In a small rover's levelling linkage, a rod joins two ball rod ends so that their ball centres stand 63.4 mm apart, and students must be able to trim that length by a few tenths and lock it. Each rod end has an M3 female thread, 8 mm deep, starting 14 mm from its ball centre, and is locked by an M3 nut 2.4 mm high; the link carries about 6 N in push and pull, in dry soil dust, and four rods are needed a year.

The rod ends' faces stand 63.4 − 28 = 35.4 mm apart, and the rod has to bridge that with thread to spare. I make it 49 mm long, so 6.8 mm of thread engages at each end and 1.2 mm is left before it bottoms.

The middle 26 mm stays hexagonal, 4 mm across flats, so a spanner can hold the rod while the nuts are tightened. Hexagon bar gives those flats without milling. Between each lock nut and the hexagon 2.3 mm remain; 1.5 mm of that is plain run-out, so each end can still screw in by 0.8 mm.

At 6 N the stress in an M3 thread is about 1 MPa, so handling and thread size set the section. Stainless 303 cuts clean threads and needs no coating. Both ends are alike and use one turning program.

The model, in FreeCAD:

```python
"""Link rod. A hexagon with an M3 stud at each end; origin in its middle."""

import math

import FreeCAD as App
import Part
from FreeCAD import Vector

LEAD_IN = 0.4
ROD_AF = 4
ROD_HEX_L = 26
ROD_L = 49
ROD_D = 3

r, shoulder, end = ROD_D / 2, ROD_HEX_L / 2, ROD_L / 2

corner = ROD_AF / 2 / math.cos(math.radians(30))
points = [
    Vector(
        corner * math.cos(math.radians(60 * i)),
        corner * math.sin(math.radians(60 * i)),
        -shoulder,
    )
    for i in range(6)
]
hexagon = Part.Face(Part.makePolygon(points + points[:1]))
rod = hexagon.extrude(Vector(0, 0, ROD_HEX_L))

stud = Part.makeCylinder(r, ROD_L - 2 * LEAD_IN, Vector(0, 0, -end + LEAD_IN))
bottom = Part.makeCone(r - LEAD_IN, r, LEAD_IN, Vector(0, 0, -end))
top = Part.makeCone(r, r - LEAD_IN, LEAD_IN, Vector(0, 0, end - LEAD_IN))

result = rod.multiFuse([stud, bottom, top]).removeSplitter()
Part.show(result)
```
